In a drone's electronics bay, a bare Ethernet switch board has to stand above another board. A tray carries it on four posts. Datum: the centre of the four posts.

- Posts: 6 mm across, M3 threads in their tops, on a rectangle of 48 x 112 mm.
- Switch board: 62 x 93 mm, about 50 g, 3 W, with bare solder joints underneath. Its four M3 holes lie at x = -23 and 9 mm, y = -38 and 44 mm. It stands on 5 mm spacers.
- Network plugs are pushed in by hand along x.
- A fan below the tray moves the bay's air, and the board's underside should have a share of it.
- Bay air up to 60 °C, with shaking from the rotors.
- 20 a year.

Solder joints 5 mm above a metal sheet could short on a loose screw, so I want an insulator that stays stiff at 60 °C. Phenolic laminate, 2 mm thick, does both. It is routed from sheet, which needs no tooling for twenty a year.

The outline follows the posts: 60 by 122 mm with 5 mm corners, which leaves over 3 mm of material outside each post hole. All eight holes are 3.4 mm, four for the posts and four for the switch board, whose screws pass through to nuts underneath.

The middle carries nothing, so I open it by 36 by 50 mm with 6 mm corners. Air reaches the underside of the board there, and the tray loses about a quarter of its 20 g. Strips 12 mm wide remain along both sides. They join the end areas, where all the screws are, so a push on a plug goes straight to the posts.

CAD program (CadQuery, mm):

```python
"""Switch tray."""

import cadquery as cq

SIDES = (-1, 1)
QUADRANTS = [(-1, -1), (1, -1), (1, 1), (-1, 1)]  # near left, near right, far right, far left
M3_CLEAR = 3.4
SHEET = 2
STACK_AT, STACK_PITCH, STACK_TRAY = (-91, 6), (48, 112), (60, 122)
SWITCH_AT = (-88, 9)
SWITCH_HOLES = [(x, s * 41) for x in (-26, 6) for s in SIDES]


def grid(pitch, centre=(0, 0)):
    return [(centre[0] + sx * pitch[0] / 2, centre[1] + sy * pitch[1] / 2) for sx, sy in QUADRANTS]


SWITCH_POSTS = [(SWITCH_AT[0] + x, SWITCH_AT[1] + y) for x, y in SWITCH_HOLES]

window = (
    cq.Workplane("XY")
    .rect(STACK_TRAY[0] - 24, 50)
    .extrude(SHEET)
    .edges("|Z")
    .fillet(6)
)

tray = (
    cq.Workplane("XY")
    .rect(*STACK_TRAY)
    .extrude(SHEET)
    .edges("|Z")
    .fillet(5)
    .faces(">Z")
    .workplane(origin=(0, 0, 0))
    .pushPoints(grid(STACK_PITCH) + [(x - STACK_AT[0], y - STACK_AT[1]) for x, y in SWITCH_POSTS])
    .hole(M3_CLEAR)
    .cut(window)
)

result = tray
```
